Five electrical units in the pedestal of an X-ray table are to be wired on the bench and go in as one. The part that carries them sits on four M5 standoffs, 20 mm high, on a pattern 221 mm wide and 451 mm high. From the lower left standoff it may reach from x = -19 to 238 and from z = -27 to 478. Left and right are always as seen from behind, the standoffs' side; the units stand on the other face.

The units weigh 5.1 kg together:
- supply 127 x 278 mm, M4 threads in its back on 80 x 220 mm
- supply 97 x 159 mm, M3 threads in its back on 77 x 117 mm
- inverter 72 x 128 mm, two M4 screws from the front, 140 mm apart
- contactor 45 x 66 mm, two M4 screws from the front, 78 mm apart
- circuit board 120 x 90 mm on M3 standoffs, 110 x 80 mm

Leads of two sensors come through from behind at x = 152 and 214, z = 214. An earth point is needed. 200 a year.

A flat plate is enough, since 5.1 kg on four standoffs hardly loads it. What sets the thickness is thread: at 4 mm an M4 has more than five turns, so inverter, contactor and board standoffs screw straight into the plate without nuts behind it. It is S235, laser-cut, tapped and zinc-plated, so that the earth stud meets bare metal.

The plate measures 245 x 475 mm, inside the room given. The large supply stands at the lower left and the small one beside it. Both have threads in their backs, so they get clearance holes, and their screw heads lie in the 20 mm gap behind the plate. Inverter and board share the top, and the contactor sits between board and small supply.

A window of 84 x 32 mm passes both sensor leads. Its corners are rounded by 8 mm, the plate's by 6 mm.

The model, in build123d:

```python
"""Electrics panel, seen from behind: x to the right, z up.

The origin lies 183 to the right of the lower left standoff and 613 above it.
The standoffs meet the face y = 0; the units stand on the face y = 4.
"""

from build123d import *

FRONT = (0, -1, 0)
BACK = (0, 1, 0)


def grid(us, vs):
    return [(u, v) for u in us for v in vs]


def pair(half, middle=0):
    return [middle - half, middle + half]


def about(centres, pattern):
    return [(u + du, v + dv) for u, v in centres for du, dv in pattern]


CLEAR = {3: 3.4, 4: 4.5, 5: 5.5, 6: 6.6, 8: 9, 10: 11, 12: 13.5, 14: 15.5, 16: 17.5}
TILT_STOP_R = 400
PANEL_BOX = (-195, 50, -625, -150)
PANEL_T = 4
PANEL_SCREWS = grid((-183, 38), (-613, -162))
SUPPLY_48 = (-125, -460)
SUPPLY_48_HOLES = grid(pair(40), pair(110))
SUPPLY_24 = (-5, -515)
SUPPLY_24_HOLES = grid(pair(38.5), pair(58.5))
INVERTER = (-150, -240)
INVERTER_HOLES = grid([0], pair(70))
CONTACTOR = (0, -325)
CONTACTOR_HOLES = grid([0], pair(39))
BOARD_HOLES = grid(pair(55), pair(40))
MAIN_BOARD = (-35, -222)
EARTH_STUDS = [(-88, -295), (-230, -480)]
HIGH = (Align.CENTER, Align.CENTER, Align.MAX)


def at(points, x=None, y=None, z=None):
    """Points of a flat pattern on the plane where one coordinate is given."""
    return [(x, u, v) if x is not None else (u, y, v) if y is not None else (u, v, z) for u, v in points]


def facing(point, way):
    """A place whose z points along way."""
    return Plane(point, x_dir=(0, 1, 0) if abs(way[0]) > 0.9 else Vector(1, 0, 0) - Vector(way) * way[0], z_dir=way).location


def drill(points, way, d, depth):
    """Holes that are entered from the side way."""
    with Locations(*[facing(p, way) for p in points]):
        Cylinder(d / 2, depth, align=HIGH, mode=Mode.SUBTRACT)


def outline(points, radius=0, mode=Mode.ADD):
    """A polygon with rounded corners; a third number is a corner's own radius."""
    corners = [p[:2] for p in points]
    if sum(a[0] * b[1] - a[1] * b[0] for a, b in zip(corners, corners[1:] + corners[:1])) < 0:
        corners.reverse()
    face = Face(Wire.make_polygon([(*p, 0) for p in corners]))
    for p in points:
        if r := p[2] if len(p) > 2 else radius:
            face = face.fillet_2d(r, [face.vertices().sort_by_distance((*p[:2], 0))[0]])
    add(face, mode=mode)


def window(u, v, radius=0, mode=Mode.SUBTRACT):
    outline([(u[0], v[0]), (u[1], v[0]), (u[1], v[1]), (u[0], v[1])], radius, mode)


with BuildPart() as panel:
    with BuildSketch(Plane.XZ):
        window(PANEL_BOX[:2], PANEL_BOX[2:], 6, Mode.ADD)
        window(pair(42), pair(16, -TILT_STOP_R), 8)  # for the limit switches' leads
    extrude(amount=PANEL_T, dir=BACK)
    for centre, holes, d in ((SUPPLY_48, SUPPLY_48_HOLES, CLEAR[4]), (SUPPLY_24, SUPPLY_24_HOLES, CLEAR[3]), (INVERTER, INVERTER_HOLES, 4),
                             (CONTACTOR, CONTACTOR_HOLES, 4), (MAIN_BOARD, BOARD_HOLES, 3), ((0, 0), PANEL_SCREWS, CLEAR[5]), ((0, 0), EARTH_STUDS[:1], 5)):
        drill(at(about([centre], holes), y=0), FRONT, d, PANEL_T)

result = panel.part
```
